Five air cylinders work the gates of a milking stall, and each needs a post at both ends. Take the cylinder's level axis as datum. At one end the post stands on a gate tube, 40 mm in diameter, whose top is 65.9 mm below the axis. At the other it hangs from a 48.3 mm frame tube whose underside is 65.9 mm above. Both tubes have a 25 mm hole through both walls, which are 3 or 4 mm thick.

The cylinder's eye turns on a shoulder screw: shoulder 16 mm in diameter and 25 mm long, centred on the axis, then 18 mm of M12 thread. The worst pull is 3,000 N at the axis, square to the post. It gets wet and dirty. One design should serve both ends; 3,000 a year.

Both tubes lie equally far from the cylinder's axis, so one post fits all ten places. Half of the screw's shoulder takes 12.5 mm of the 65.9 mm, which leaves a post 53.4 mm high.

The load is a bending moment: 3,000 N x 65.9 mm = 198 N m at the tube's face. Welded to one thin wall, the post would tear at it. So a 24.8 mm spigot, 48 mm long, passes through both walls and is welded to each. In the spigot, just under the shoulder, the stress is 132 MPa; 304 yields at some 210 MPa.

The 30 mm body makes a shoulder that sets the height without a gauge. It also leaves 9 mm of wall round the M12 thread, which is drilled 27 mm deep for 18 mm of screw. The post is turned from bar and tapped in the same setting.

CAD program (build123d, mm):

```python
"""Cylinder post. Welded to both walls of its tube.

The shoulder rests on the tube at z = 0, and the cylinder's axis lies at z = 65.9. Under the frame tube the post hangs the other way up.
"""

from build123d import *

UP = (0, 0, 1)
DOWN = (0, 0, -1)
LOW = (Align.CENTER, Align.CENTER, Align.MIN)
EYE_SCREW = (16, 25, 12, 18, 24, 11)
RAM_POST_H = 53.4
RAM_POST = [(0, -48), (11.4, -48), (12.4, -47), (12.4, 0), (15, 0), (15, RAM_POST_H - 0.5), (14.5, RAM_POST_H), (0, RAM_POST_H)]


def facing(point, z=UP, x=None):
    return Location(Plane(origin=point, x_dir=x, z_dir=z))


def boss(points, way, d, length, mode=Mode.ADD):
    with Locations(*[facing(p, way) for p in points]):
        Cylinder(d / 2, length, align=LOW, mode=mode)


def bore(points, way, d, depth):
    boss(points, way, d, depth, Mode.SUBTRACT)


def outline(points):
    return Face(Wire.make_polygon([(*p, 0) for p in points]))


def turned(profile):
    """Revolves (radius, z) corners about z."""
    revolve(Plane.XZ * outline(profile), Axis.Z)


with BuildPart() as part:
    turned(RAM_POST)
    bore([(0, 0, RAM_POST_H)], DOWN, EYE_SCREW[2], 27)

result = part.part
```
